Closing a gripper's air cylinder from below, this cover is clamped between a 125 mm body and the robot's adapter plate. The joint with the body is height 0: above it the cylinder mouth is 97 mm wide and 4.5 mm deep, and the piston's underside comes down to 5, its 40 mm hub to -1.5, where the cover must stop it against 5,309 N. On radius 55 the body has M5 threads at 0, 60, 90, 120, 180, 210, 240 and 300°, reamed holes at 45 and 225° for the plate's 6 mm dowels, which pass through the cover, and a 3 mm pin at 105° standing out 3 mm; M8 screws pass on radius 56 at 30, 150 and 270°, 8 mm sensors at 330° on radius 57, and air from the plate on radius 54.5 at 255 and 285°, sealed by 6 x 1.5 mm O-rings in the body's face and by the plate's own, with M5 plugs when unused, all at up to 8 bar and for 1,000 grippers a year.

The cover must seal 8 bar and locate on the cylinder, so spigot, seal groove and dish are turned in one chucking from 6061-T6. The holes are milled and drilled, and the part is hard anodised.

The spigot is 96.9 mm across and 4.2 mm high, which leaves 0.3 mm above it in the mouth so that the flange seats metal to metal. An O-ring groove 2 mm wide runs round it.

Pressure over the 97 mm mouth gives 0.8 x 7,390 = 5,912 N, or 739 N for each M5 screw. Their heads are countersunk 0.2 mm below the underside, so the cover lies flat on the adapter plate. The flange is 7 mm thick.

A dish with its floor at -1.5 stops the hub. The floor is 5.5 mm thick and the adapter plate backs it. A blind hole shuts in the pin, which lets the cover go on only one way round.

The part in CadQuery (millimetres):

```python
"""Bottom cover."""

from math import cos, radians, sin, tan
import cadquery as cq

SIDE_ANGLES = (30, 150, 270)  # of the M8 mounting holes
BASE_H = 7  # the bottom cover, which seats metal to metal under the housing
EDGE = 0.3  # broken edges
LEAD = 0.5  # lead-in chamfers
POINT = 140  # drill point angle
BODY_D = 125
MOUNT_R = 56
MOUNT_D = 8.5
CHANNEL_ANGLE, CHANNEL_R, CHANNEL_W = 330, 57, 10  # upright sensor channel
MOUTH_D = 97
RING_DEPTH = 1.15
RING_W = 2
PORT_A, PORT_B = (255, 10), (285, 28)  # angle of each air port, and its height in the body's side, which isn't used here
PORT_ANGLES = (PORT_A[0], PORT_B[0])
BASE_PORT_R = 54.5
BASE_PORT_M = 5
BOLT_R = 55
BOLT_HOLE_D = 5.5
BOLT_TAP = (5, 11, 14)
BOLT_ANGLES = tuple(a for a in range(0, 360, 30) if a not in (*SIDE_ANGLES, CHANNEL_ANGLE))
LOCATOR_ANGLES = (45, 225)
LOCATOR_HOLE_D = 6.2
COVER_PIN_ANGLE, COVER_PIN_HOLE_D, COVER_PIN_DEPTH = 105, 3.2, 3.4
SUNK = 0.2  # countersunk heads lie under the face
SPIGOT_H, SPIGOT_PLAY, COVER_SEAL_Z, DISH_D = 4.2, 0.1, 2.1, 46
HUB_Z = -1.5
BODY_R = BODY_D / 2


def polar(r, angle):
    return (r * cos(radians(angle)), r * sin(radians(angle)))


def from_below(r, angles):
    """Points on the underside's workplane, whose y runs the other way."""
    return [polar(r, -a) for a in angles]


def tip(d):
    """Height of a drill's point."""
    return d / 2 / tan(radians(POINT / 2))


def sink_d(m):
    """Mouth of the countersink for an ISO 10642 head."""
    return 2.24 * m + 2 * SUNK


def turned(profile):
    """A solid of revolution about Z from (radius, height) corners."""
    return cq.Workplane("XZ").polyline(profile).close().revolve(360, (0, 0, 0), (0, 1, 0))


def drilled(d, depth):
    return turned([(0, 0), (d / 2, 0), (d / 2, -depth), (0, -depth - tip(d))])


def groove(r, floor_r, z, width):
    """Corners of a seal groove in a turned profile, going up."""
    return [(r, z - width / 2), (floor_r, z - width / 2), (floor_r, z + width / 2), (r, z + width / 2)]


def channel():
    """The sensor channel, which runs on through the bottom cover."""
    return (
        cq.Workplane("XY")
        .transformed(rotate=(0, 0, CHANNEL_ANGLE))
        .center(CHANNEL_R + CHANNEL_W / 2, 0)
        .slot2D(2 * CHANNEL_W, CHANNEL_W)
        .extrude(-BASE_H)
    )


def cover_outside():
    """From the underside round the flange and up the spigot, without the O-ring's groove."""
    r = (MOUTH_D - SPIGOT_PLAY) / 2
    return [(BODY_R - LEAD, -BASE_H), (BODY_R, LEAD - BASE_H), (BODY_R, -EDGE), (BODY_R - EDGE, 0), (r, 0), (r, SPIGOT_H - EDGE), (r - EDGE, SPIGOT_H)]


def cover_inside():
    """The dish that takes the piston's hub and ends the closing stroke."""
    return [(DISH_D / 2 + SPIGOT_H - HUB_Z, SPIGOT_H), (DISH_D / 2, HUB_Z), (0, HUB_Z)]


def cover_holes():
    """Plain holes through the bottom cover: radius, angles, diameter, and the mouth of the countersink."""
    return [(BOLT_R, BOLT_ANGLES, BOLT_HOLE_D, sink_d(BOLT_TAP[0])), (BOLT_R, LOCATOR_ANGLES, LOCATOR_HOLE_D, LOCATOR_HOLE_D + 2 * LEAD),
            (MOUNT_R, SIDE_ANGLES, MOUNT_D, MOUNT_D + 2 * EDGE)]


outside = cover_outside()
seal = groove((MOUTH_D - SPIGOT_PLAY) / 2, MOUTH_D / 2 - RING_DEPTH, COVER_SEAL_Z, RING_W)
underside = cq.Workplane(cq.Plane(origin=(0, 0, -BASE_H), xDir=(1, 0, 0), normal=(0, 0, -1)))

cover = turned([(0, -BASE_H), *outside[:5], *seal, *outside[5:], *cover_inside()])
cover = cover.cut(channel())
for r, angles, d, mouth in cover_holes():
    cover = cover.copyWorkplane(underside).pushPoints(from_below(r, angles)).cskHole(d, mouth, 90)
cover = cover.cut(drilled(COVER_PIN_HOLE_D, COVER_PIN_DEPTH).translate((*polar(BOLT_R, COVER_PIN_ANGLE), 0)))
cover = (
    cover.copyWorkplane(underside)
    .pushPoints(from_below(BASE_PORT_R, PORT_ANGLES))
    .cskHole(BASE_PORT_M, BASE_PORT_M + 2 * EDGE, 90)
)

result = cover
```
